- Guides dirt on the pool's floor into the suction intake of a cleaning robot that drives at 0.28 m/s.
- The intake's mouth is 245 mm wide; its rear edge lies 8.5 mm ahead of this part.
- Fixed to the robot's base, whose underside is 21 mm above the pool's floor and whose wall is 3 mm thick.
- The base has five slots, each 16.2 x 1.5 mm, in a row across the robot at 50 mm pitch, the middle one on the centreline.
- Must give way to drain covers 12 mm high, and recover.
- Fitted from below by hand, without further parts.
- Chlorinated or salt water.
- 20,000 a year.

A flat strip does this job, so it is cut from 1.5 mm EPDM sheet with a die; no mould is needed. EPDM stands pool water and springs back after bending.

The blade is 250 mm wide, 2.5 mm more than the intake's mouth at each end. It hangs 14 mm below the base, which leaves 7 mm to the floor. A 12 mm drain cover therefore meets soft rubber and folds its last 5 mm.

Five tabs in one piece with the blade go up through the slots. Each is 16 mm wide in the base's wall and steps out by 0.9 mm a side just above it, which makes the barb. From there it narrows over 6 mm to 13 mm, and runs on at that width as a tail 15 mm long, by which it is started in the slot and pulled through.

Without the tails, the tabs could not be pulled through by hand. The taper is as wide as the slot 4 mm below the tail, so only 1 mm would stand out of the 3 mm wall when it jams, and pushing from below thickens the rubber in a slot that is no wider than the sheet. The tail leaves 16 mm to grip from inside the base, and the pull thins the rubber. It is 3.2 mm narrower than the slot, and is wetted with soapy water so that it slips in far enough to grip. The tails stay on: they end 21 mm above the base's wall, 6 mm behind the duct of the filter.

CAD program (FreeCAD, mm):

```python
"""Scraper. A rubber blade behind the intake: it guides the dirt in, and folds over drain covers and steps"""

import FreeCAD as App
import Part
from FreeCAD import Vector

WALL = 3
BASE_Z = 21
SCRAPER_W = 250
SCRAPER_T = 1.5
SCRAPER_Z = 7
SCRAPER_TABS = range(-100, 101, 50)
SCRAPER_TAB_W = 16
SCRAPER_TAIL = 15  # to pull a tab through its slot by hand
BASE_FLOOR = BASE_Z + WALL


def scraper_outline():
    """The blade with its barbed tabs and their tails, drawn flat: x from the robot's centreline, y up from the pool's floor."""
    half = SCRAPER_TAB_W / 2
    tab = [(half, BASE_Z), (half, BASE_FLOOR), (half + 0.9, BASE_FLOOR), (half - 1.5, BASE_FLOOR + 6), (half - 1.5, BASE_FLOOR + 6 + SCRAPER_TAIL)]
    tabs = [(x + s * u, z) for x in SCRAPER_TABS[::-1] for s in (1, -1) for u, z in tab[::s]]
    return [(-SCRAPER_W / 2, SCRAPER_Z), (SCRAPER_W / 2, SCRAPER_Z), (SCRAPER_W / 2, BASE_Z), *tabs, (-SCRAPER_W / 2, BASE_Z)]


points = [Vector(x, y, 0) for x, y in scraper_outline()]
scraper = Part.Face(Part.makePolygon(points + points[:1])).extrude(Vector(0, 0, SCRAPER_T))

result = scraper
Part.show(result)
```
